An air cylinder needs its tail anchored beyond the low end of a steel guide beam. This part reaches from the beam's lower edge out to that anchor.

Measure from the anchor's axis, along the beam. The beam is 18 mm thick, starts at 98 and has its edge 16 mm to one side of the axis. In that edge, on the middle of its thickness, are M8 threads at 140 and 184 and 6 mm dowels at 151 and 173, standing 8 mm out. The anchor is a post with a 14 mm press-fit spigot, 18 long, square to the beam's face.

The cylinder pushes in line with the beam, 30 mm in front of the beam's front face, with a blow of 1700 N at worst. Keep within the beam's thickness, as a carriage passes in front. We build 300 a year.

Bright flat steel of 32 × 18 matches the beam's thickness and puts the anchor's axis on the bar's own centreline, 16 mm off the beam's edge. It is sawn to 207 mm, then milled and drilled.

The blow acts 39 mm from the middle of the bar: 1700 × 39 = 66 N·m. At the post's hole, where 18 mm of the height is left, that is 66,300/972 = 68 MPa, well below the 235 MPa of S235.

The M8 screws pass through the full 32 mm, so their heads are easy to reach. They have 9 mm holes and can't set direction, so two dowel holes of 6.02 do that. Being 22 mm apart, the dowels can also carry the moment, at 3 kN each. The post's hole is 14 H7, because the press fit holds the post. The bar's free corners are cut off by 3 mm, and it is blackened.

The part in OpenSCAD (millimetres):

```openscad
// Lower bar. The anchor's axis is x, and y runs along the beam. It is drawn upside down: the beam's lower edge lies on z = -16.

$fn = 96;

BEAM_THICK = 18;
M8_CLEARANCE = 9;
DOWEL = 6;  // ISO 2338 m6, pressed into one piece; the other's hole is this much wider:
DOWEL_SLIP = 0.02;
BAR_HEIGHT = 32;
BAR_TIP = 12;
BAR_TAIL = 11;
BAR_PITCH = 44;
LOWER_BAR_SCREW = 140;
LOWER_BAR_CORNER = 3;
BAR_DOWELS = [11, 33];  // from the first screw; they hold the anchor in line with the beam
BAR_DOWEL_DEPTH = 8;
POST_SPIGOT = 14;

eps = 0.01;

first_screw = LOWER_BAR_SCREW;
corner = LOWER_BAR_CORNER;

end = first_screw + BAR_PITCH + BAR_TAIL;
half = BAR_HEIGHT / 2;
side = [
    [-BAR_TIP + corner, -half],
    [end, -half],
    [end, half],
    [-BAR_TIP + corner, half],
    [-BAR_TIP, half - corner],
    [-BAR_TIP, corner - half]
];

difference() {
    rotate([90, 0, 90])
        linear_extrude(BEAM_THICK, center = true)
            polygon(side);

    rotate([0, 90, 0])
        cylinder(d = POST_SPIGOT, h = BEAM_THICK + 2 * eps, center = true);

    for (y = [first_screw, first_screw + BAR_PITCH])
        translate([0, y, 0])
            cylinder(d = M8_CLEARANCE, h = BAR_HEIGHT + 2 * eps, center = true);

    for (y = BAR_DOWELS)
        translate([0, first_screw + y, -half - eps])
            cylinder(d = DOWEL + DOWEL_SLIP, h = BAR_DOWEL_DEPTH + 1 + eps);
}
```
